A thumb frees the spool of a fly reel by pushing this part sideways; it moves the latch lever, takes the return spring's force and sets both ends of the 2.1 mm travel. Depths are from the lever's top face: the lever is 1.2 mm thick with a 3.9 mm hole; under it a slot 4.1 mm wide, whose ends are the stops, goes down to 2.1 mm, and through its floor a longer pocket 3.3 mm wide goes down to 5.1 mm. In the pocket lies a 3 mm coil spring, its centreline 3.45 mm deep and its far end 4.8 mm from the hole's axis in the direction of push; it is 6.6 mm long free and solid at 2.8 mm. A careless thumb may push with 30 N, often in the rain, and 300 a year are called for.

Three steps on one turned piece do the three jobs. C360 brass suits the lathe, solders well into the lever and stands water.

The thumb gets a smooth dome, 4.7 mm across and 3 mm high. Below it a 3.85 mm shank, 1.9 mm long, fills the lever's hole with a thin gap for solder and reaches 0.7 mm into the slot, where it meets the stops. The 3 mm tail ends 4.9 mm down, 0.2 mm clear of the pocket's floor.

A milled flat on the tail seats the coil over nearly its whole end. It lies 0.4 mm behind the axis for a reason: with the flat on the axis, the spring would have 4.8 − 2.1 = 2.7 mm at full push and go solid. Set back, it keeps 3.1 mm. The tail left behind the flat is 1.1 mm thick.

The model, in OpenSCAD:

```openscad
// Latch stud.

$fn = 96;

STUD_D = 4.7;
STUD_H = 3;
STUD_SHANK_D = 3.85;
STUD_SHANK_L = 1.9;
STUD_TAIL_D = 3;
STUD_TAIL_L = 4.9;
STUD_FLAT = 0.4; // a flat, just behind the tail's axis, seats the coil's whole end

eps = 0.01;

// A domed head on z = 0, with a cylindrical land at its rim.
module dome(d, height) {
    r = d / 2;
    land = height - r;
    rotate_extrude()
        polygon(concat(
            [[0, 0], [r, 0]],
            [for (i = [0 : 24]) [r * cos(i * 90 / 24), land + r * sin(i * 90 / 24)]]
        ));
}

module shank() {
    translate([0, 0, -STUD_SHANK_L])
        cylinder(d = STUD_SHANK_D, h = STUD_SHANK_L + eps);
}

module tail() {
    translate([0, 0, -STUD_TAIL_L])
        linear_extrude(height = STUD_TAIL_L)
            difference() {
                circle(d = STUD_TAIL_D);
                translate([-STUD_FLAT, -STUD_D / 2])
                    square(STUD_D);
            }
}

module stud() {
    union() {
        dome(STUD_D, STUD_H);
        shank();
        tail();
    }
}

stud();
```
